- Job: the core of a micro servo's body. It holds motor, sensor and gear pin, and divides gears from electronics.
- Datum: centre of the body's underside, z up, mm. Outline 23.4 x 12.4, corners R1.8; covers meet it at z 4.5 and 14.6.
- Motor, from below: x 6, flats 8 apart along x, 10 across y; front face z 13.65, bush Ø3 x 0.5.
- Sensor, from below: x −5.5, Ø9, top z 12.85, key 1.6 wide toward −x; its Ø1 shaft runs upward and turns.
- Gear pin: Ø1, knurled, x 0.3, foot z 12.1.
- First gear (Ø9.6) stands at z 14.8 on the pin; second gear at z 15.8 on the sensor's shaft.
- Board: top z 5.3, x −10.45 to 1.75, 9.9 wide. The sensor stands on it on four legs.
- Four Ø1 screws pass at x ±10.1, y ±4.6.
- Load: 30 N down through the second gear.
- Gears and motor must be visible. 500,000 a year.

Parts arrive from both sides, so I make a tube with a deck near its top. It is clear ABS, injection moulded; everything draws along z without slides, and the walls have 0.6° draft.

The deck is 0.95 mm over the motor and 1.5 mm over the sensor, where the 30 N lands. A raised pad takes it on about 4 mm², or 7.5 MPa. The pad is cut back to clear the first gear.

The sensor's shaft runs in a 1.03 mm bore 2.7 mm long. The pin's blind hole is 0.98 mm and also 2.7 mm deep, in a block that hangs below the deck. The motor's bush centres in a 3.02 mm hole, while a partition and a rib key its flats with 0.1 mm clear at the deck.

The sensor's seat stops 0.25 mm above it, so closing the case cannot bend the board. Ribs end 0.15 mm over the board. A 0.5 mm lip locates the top cover, and a rebate takes the lower one's.

CAD program (build123d, mm):

```python
"""Middle case."""

from build123d import *

LENGTH = 23.4
WIDTH = 12.4
CORNER_R = 1.8
LOW_SEAM, HIGH_SEAM = 4.5, 14.6
WALL, DRAFT = 1.1, 0.6
INSIDE_R = 0.3
PLAY = 0.05  # a side, at the lips; doubled at the sensor's seat and the motor's flats
CLEAR = 0.15  # where mouldings must not bear
LIP = 0.5  # height of the locating lips
DECK, THRUST_DECK = 0.95, 1.5  # over the motor; where it takes the output's thrust
DECK_UNDER = HIGH_SEAM - DECK
OUTPUT_X = -5.5
SHAFT_GAP = 5.8
MOTOR_GAP = 5.7
PIN_X = OUTPUT_X + SHAFT_GAP
MOTOR_X = PIN_X + MOTOR_GAP
SCREW_X, SCREW_Y = 10.1, 4.6
SCREWS = [(sx * SCREW_X, sy * SCREW_Y) for sx in (-1, 1) for sy in (-1, 1)]
SCREW_CLEAR_D = 1.1
SCREW_MOUTH_D = 1.3
POST_R = 1.6
TOP_POST_R = 1.3
STAGES = [
    (0.175, MOTOR_GAP, 0.045, 11, 0.55, 2.42, 55, 9.1, 9.6, 0.7),  # motor to first gear, dry as moulded, with room for nylon to swell
    (0.18, SHAFT_GAP, 0.02, 12, 0.35, 2.58, 52, 9.14, 9.68, 0.9),  # first to second gear
    (0.25, SHAFT_GAP, 0.025, 10, 0.45, 3.12, 36, 8.66, 9.4, 1.8),  # second to third gear
    (0.3, SHAFT_GAP, 0.03, 10, 0.3, 3.74, 28, 8.05, 9.03, 3.4),  # third gear to output
]
MODULE, CENTRES, BACKLASH, PINION_TEETH, SHIFT, PINION_D, WHEEL_TEETH, FORM_D, WHEEL_D, FACE = zip(*STAGES)
WHEEL_GAP = (0.2, 0.3, 0.25, 0.25)
WHEEL_Z = [HIGH_SEAM + sum(WHEEL_GAP[:k + 1]) + sum(FACE[:k]) for k in range(4)]
THRUST_PAD_D = 2.8
SHAFT_D, LEAD_IN = 1, 0.15
RUN, SLIP = 0.03, 0.02  # on the diameter: plain bearings and fixed seats, moulded on ground core pins and held to 0.01
GEAR_BORE = SHAFT_D + RUN
PRESS = 0.02
PIN_Z = 12.1
MOTOR_D = 10
MOTOR_FLATS = 8
BUSH_D = 3
MOTOR_PLAY = 0.17  # a side, at the mouth of its drafted pocket
POT_D = 9
POT_KEY = (0.6, 1.6)
POT_KEY_ANGLE = 180
POT_SEAT_WALL = 1.2
PIN_BLOCK = 2.8
SEAT_TOP = HIGH_SEAM - THRUST_DECK
SEAT_UNDER = PIN_Z - WALL
BOARD_THICK = 0.8
BOARD_GAP = 0.15
BOARD_TOP = LOW_SEAM + BOARD_THICK
PARTITION = 1.25  # wall between potentiometer and motor
PARTITION_X = MOTOR_X - MOTOR_FLATS / 2 - 2 * PLAY - PARTITION / 2
REST_REACH, REST_WIDTH, REST_Y = 0.8, 1.4, 2.7  # ribs that trap the board
UP = (Align.CENTER, Align.CENTER, Align.MIN)
DOWN = (Align.CENTER, Align.CENTER, Align.MAX)


def level(z):
    return Plane.XY.offset(z)


def downward(z):
    return Plane(origin=(0, 0, z), x_dir=(1, 0, 0), z_dir=(0, 0, -1))


def top_edges(builder):
    return builder.faces().sort_by(Axis.Z)[-1].outer_wire().edges()


def inside_outline(inset, post_r=POST_R):
    """The case's outline, set in, with the four screw posts left standing."""
    with BuildSketch(mode=Mode.PRIVATE) as sketch:
        RectangleRounded(LENGTH - 2 * inset, WIDTH - 2 * inset, CORNER_R - inset)
        with Locations(*SCREWS):
            Circle(post_r, mode=Mode.SUBTRACT)
    return sketch.sketch


def room(plane, outline, depth):
    """A drafted hollow with a rounded floor edge."""
    with BuildPart(mode=Mode.PRIVATE) as hollow:
        extrude(plane * outline, depth, taper=DRAFT)
        fillet(hollow.faces().sort_by(Axis(plane.origin, plane.z_dir))[-1].edges(), INSIDE_R)
    return hollow.part


def motor_outline(grow=0.0):
    with BuildSketch(mode=Mode.PRIVATE) as sketch:
        Circle(MOTOR_D / 2 + grow)
        Rectangle(MOTOR_FLATS + 2 * grow, 2 * MOTOR_D, mode=Mode.INTERSECT)
    return sketch.sketch


def pot_outline(grow=0.0):
    with BuildSketch(mode=Mode.PRIVATE) as sketch:
        Circle(POT_D / 2 + grow)
        with PolarLocations(POT_D / 2, 1, POT_KEY_ANGLE):
            Rectangle(POT_KEY[0] + 2 * grow, POT_KEY[1] + 2 * grow)
    return sketch.sketch


def end_rests():
    """Two ribs on the end wall; those of the middle case and of the cover trap the board."""
    with BuildSketch(mode=Mode.PRIVATE) as sketch:
        with Locations((-LENGTH / 2 + WALL, REST_Y), (-LENGTH / 2 + WALL, -REST_Y)):
            with Locations(((REST_REACH - WALL / 4) / 2, 0)):
                Rectangle(REST_REACH + WALL / 4, REST_WIDTH)
    return sketch.sketch


with BuildPart() as case:
    # Walls, deck, and the lip that locates the top case
    with BuildSketch(level(LOW_SEAM)):
        RectangleRounded(LENGTH, WIDTH, CORNER_R)
    extrude(amount=HIGH_SEAM - LOW_SEAM, taper=DRAFT)
    extrude(level(HIGH_SEAM) * inside_outline(WALL / 2 + PLAY, TOP_POST_R), LIP)
    chamfer(top_edges(case), LEAD_IN)
    with Locations((0, 0, HIGH_SEAM)):
        Box(LENGTH - 2 * WALL, WIDTH - 2 * WALL, LIP, align=UP, mode=Mode.SUBTRACT)
    # Room, motor pocket and the rebate for the cover
    add(room(level(LOW_SEAM), inside_outline(WALL), DECK_UNDER - LOW_SEAM), mode=Mode.SUBTRACT)
    extrude(Pos(MOTOR_X, 0, LOW_SEAM) * motor_outline(MOTOR_PLAY), DECK_UNDER - LOW_SEAM, taper=DRAFT, mode=Mode.SUBTRACT)
    extrude(level(LOW_SEAM) * inside_outline(WALL / 2, POST_R - PLAY), LIP + CLEAR, mode=Mode.SUBTRACT)
    # Partition and rib that key the motor's flats, and the ribs over the board
    with BuildSketch(downward(DECK_UNDER)):
        with Locations((PARTITION_X, 0)):
            Rectangle(PARTITION, WIDTH - WALL)
        with Locations((MOTOR_X + MOTOR_FLATS / 2 + 2 * PLAY, 0)):
            Rectangle(WALL, PARTITION, align=(Align.MIN, Align.CENTER))
        add(end_rests())
    extrude(amount=DECK_UNDER - BOARD_TOP - BOARD_GAP, taper=DRAFT)
    # Keyed seat of the potentiometer, and the block that holds the pin
    with BuildSketch(downward(DECK_UNDER)):
        with Locations((-LENGTH / 2 + WALL / 2, 0)):
            RectangleRounded(POT_D, WIDTH - WALL, CORNER_R - WALL / 2, align=(Align.MIN, Align.CENTER))
        with Locations((PIN_X, 0)):
            Rectangle(PIN_BLOCK, PIN_BLOCK)
    extrude(amount=DECK_UNDER - SEAT_UNDER, taper=DRAFT)
    with BuildSketch(downward(DECK_UNDER)):
        with Locations((OUTPUT_X, 0)):
            Circle(POT_D / 2 + POT_SEAT_WALL)
    extrude(amount=DECK_UNDER - SEAT_UNDER, taper=DRAFT)
    extrude(Pos(OUTPUT_X, 0, SEAT_UNDER) * pot_outline(2 * PLAY), SEAT_TOP - SEAT_UNDER, taper=DRAFT, mode=Mode.SUBTRACT)
    # Thrust pad under the second and output gears, cut back to clear the first wheel
    with BuildSketch(level(HIGH_SEAM)):
        with Locations((OUTPUT_X, 0)):
            Circle(THRUST_PAD_D / 2)
        with Locations((PIN_X, 0)):
            Circle(WHEEL_D[0] / 2 + CLEAR, mode=Mode.SUBTRACT)
    extrude(amount=WHEEL_Z[1] - HIGH_SEAM)
    # Thrust pad under the first and third gears, and the pin's blind press hole
    with Locations((PIN_X, 0, WHEEL_Z[0])):
        Cylinder(THRUST_PAD_D / 2, WHEEL_GAP[0], align=DOWN)
        Cylinder((SHAFT_D - PRESS) / 2, WHEEL_Z[0] - PIN_Z, align=DOWN, mode=Mode.SUBTRACT)
        Cone((SHAFT_D - PRESS) / 2, SHAFT_D / 2 + LEAD_IN, LEAD_IN, align=DOWN, mode=Mode.SUBTRACT)
    # Bearing of the potentiometer's shaft and pilot of the motor's bush, each with a lead-in, and the screw holes
    for x, diameter, mouth, top in ((OUTPUT_X, GEAR_BORE, SEAT_TOP, WHEEL_Z[1]), (MOTOR_X, BUSH_D + SLIP, DECK_UNDER, HIGH_SEAM)):
        with Locations((x, 0, mouth)):
            Cylinder(diameter / 2, top - mouth, align=UP, mode=Mode.SUBTRACT)
            Cone(diameter / 2 + LEAD_IN, diameter / 2, LEAD_IN, align=UP, mode=Mode.SUBTRACT)
    with Locations(*[(x, y, LOW_SEAM) for x, y in SCREWS]):
        Cone(SCREW_MOUTH_D / 2, SCREW_CLEAR_D / 2, HIGH_SEAM - LOW_SEAM, align=UP, mode=Mode.SUBTRACT)

result = case.part
```
